Two insulated power devices in a resin-filled regulator give off 6.9 W together, and this part passes it to air of up to 60 °C that only a generator's draught moves. Take the middle of the tub's floor underside as datum: the part lies flat against it, between ribs 90.6 mm apart, with the mounting face 10.5 mm below, the tub's front wall at y = -34.5 and a rim 14 mm up. M3 screws from above enter by 4.9 mm at (±7.5, -14) for the devices and by 4.2 mm at x = -38 and 22, y = -14 and 0 for the tub; liquid resin must not escape through their holes, the part should be light, and 20,000 are made a year.

Everything the heat needs can run lengthwise, so one extruded section of 6063-T6 is sawn to 90 mm, then drilled, tapped and anodised. It is an angle 3 mm thick: 70 mm wide under the floor, with an upstand in front of the wall.

Fourteen free fins below, one at the corner and four in front, 1.4 mm thick and about 3 mm high, bring the exposed surface to about 0.019 m². At an assumed 7 W/m²K the rise is 6.9 / (0.019 × 7) = 52 K in still air, to be tested. In 60 °C air the part then reaches 112 °C, some 20 K more than the tub's PC-ABS bears for long. The tub's designer is therefore asked to mould it in a PBT-GF30 V0 rated for at least 130 °C, which leaves 18 K to spare. The resin touches the part round the devices, so the same rating is asked of it. The heat sink's own shape suits both.

A 3 mm plate is too thin for the screws. Two bands 8.5 mm deep run under the two screw rows. The 6.7 mm core holes leave 1.8 mm of metal below them, so no resin gets out, and the bands clear the mounting face by 2 mm. Thickening only these bands saves weight.

The part in build123d (millimetres):

```python
"""Heat sink, the right way up; the origin lies on the mounting face, 10.5 mm below the brief's datum."""

from build123d import *

HEIGHT = 26.5
WALL = 2
TUB_Z = 10.5
RIM_Z = HEIGHT - WALL
WINDOW_AT = (-8, -9)
SINK_L, SINK_T, SINK_Y = 90, 3, -34.8
FIN_PITCH, FIN_T, FIN_H, CORNER_FIN_H = 3.5, 1.4, 2.8, 3
FRONT_FINS, FRONT_FIN_Z = 4, 10.7
LOWER_FINS, LOWER_FIN_Y = 20, -35
SINK_BACK = LOWER_FIN_Y + (LOWER_FINS - 1) * FIN_PITCH + FIN_T / 2
BANDS_Y, BAND_H = [LOWER_FIN_Y + k * FIN_PITCH for k in (6, 10)], 8.5  # each merges three fins and takes the screws
SCREW_D = 3
THREAD_L = 5.8
CORE_D = 2.5
CORE_L = 6.7
DEVICE_X = (-7.5, 7.5)
TRAY_SCREW_X = [WINDOW_AT[0] + side * 30 for side in (-1, 1)]  # clear of the live leads under the circuit board in the tub
DEVICE_SCREWS, TRAY_SCREWS = [(x, BANDS_Y[0]) for x in DEVICE_X], [(x, y) for y in BANDS_Y for x in TRAY_SCREW_X]


def on_sink(holes, lift=0):
    return [Pos(x, y, TUB_Z + lift) for x, y in holes]


def sink_section():
    front, under, top = SINK_Y - SINK_T, TUB_Z - SINK_T, RIM_Z - 0.4
    with BuildSketch() as section:
        Polygon((front, under), (SINK_BACK, under), (SINK_BACK, TUB_Z), (SINK_Y, TUB_Z), (SINK_Y, top), (front, top), align=None)
        with Locations([(front, FRONT_FIN_Z + k * FIN_PITCH) for k in range(FRONT_FINS)]):
            Rectangle(FIN_H, FIN_T, align=(Align.MAX, Align.CENTER))
        with Locations([(LOWER_FIN_Y + k * FIN_PITCH, under) for k in range(LOWER_FINS)]):
            Rectangle(FIN_T, FIN_H, align=(Align.CENTER, Align.MAX))
        with Locations([(y, TUB_Z) for y in BANDS_Y]):
            Rectangle(2 * SCREW_D, BAND_H, align=(Align.CENTER, Align.MAX))
        with Locations((front, under)):
            Rectangle(2 * CORNER_FIN_H, FIN_T, rotation=45)
        fillet(section.vertices(), 0.4)
    return section.sketch


with BuildPart() as sink:
    with BuildSketch(Plane.YZ):
        add(sink_section())
    extrude(amount=SINK_L / 2, both=True)
    with Locations(on_sink(DEVICE_SCREWS + TRAY_SCREWS)):
        CounterBoreHole(CORE_D / 2, SCREW_D / 2, THREAD_L, CORE_L)

result = sink.part
```
